Hand lever for the screw that locks a rotary table's worm sleeve. It is used without tools, each time the worm is swung in or out of mesh.

- It plugs into a cross hole in the screw's 18 mm hub: 8 mm across, ending 5.5 mm past the screw's axis.
- An M5 set screw comes down the screw's axis and holds the lever. Pulling must not draw it out, and it must stay removable.
- Tightening takes 6.7 N m, with at most 150 N of hand force.
- The hole's axis is 18 mm from the body's side face. In its swing the lever's end passes over a thumb screw that stands 9.5 mm out from that face, and under a collar 32 mm out.
- Coolant, chips and oily hands.
- 400 a year.

With 150 N allowed and 6.7 N m needed, the hand has to push 45 mm from the screw's axis, so the ball's centre is there.

The ball is 13 mm across. Its underside passes 11.5 mm from the body, 2 mm above the thumb screw. Shank and ball are one piece, turned from 14 mm bar in free-cutting steel, which is strong enough. The bending is worst where the shank leaves the hub: 150 N x 36 mm / 49.5 mm3 = 109 MPa.

The shank is 7.96 mm across, an easy fit in the hole, and ends 4.5 mm past the screw's axis, 1 mm short of the bottom. Where the set screw bears, a waist 5 mm wide is cut 0.5 mm deep. Its shoulders stop the lever from pulling out. Any burr from the screw's point stays below the shank's surface, so the lever can still be withdrawn.

The model, in FreeCAD:

```python
"""Lock lever."""

import FreeCAD as App
import Part
from FreeCAD import Vector

PLAY = 0.04
EDGE = 0.5
LOCK_LEVER = dict(d=8, ball=13, reach=45)
LEVER_TAIL, WAIST_W, WAIST_DEPTH = 4.5, 5, 0.5  # a set screw in the head bears in the lever's waist


def groove(d, root, z, width):
    outside = Part.makeCylinder(d / 2 + 1, width, Vector(0, 0, z))
    return outside.cut(Part.makeCylinder(root / 2, width, Vector(0, 0, z)))


def waist(d):
    return d, d - 2 * WAIST_DEPTH, -WAIST_W / 2, WAIST_W


sizes = LOCK_LEVER

shank = Part.makeCylinder((sizes["d"] - PLAY) / 2, LEVER_TAIL + sizes["reach"], Vector(0, 0, -LEVER_TAIL))
tail_edges = [e for e in shank.Edges if e.CenterOfMass.z < -LEVER_TAIL + EDGE / 2]
shank = shank.makeChamfer(EDGE, tail_edges)
shank = shank.cut(groove(*waist(sizes["d"])))

ball = Part.makeSphere(sizes["ball"] / 2, Vector(0, 0, sizes["reach"]))
lever = shank.fuse(ball).removeSplitter()

result = lever
Part.show(result)
```
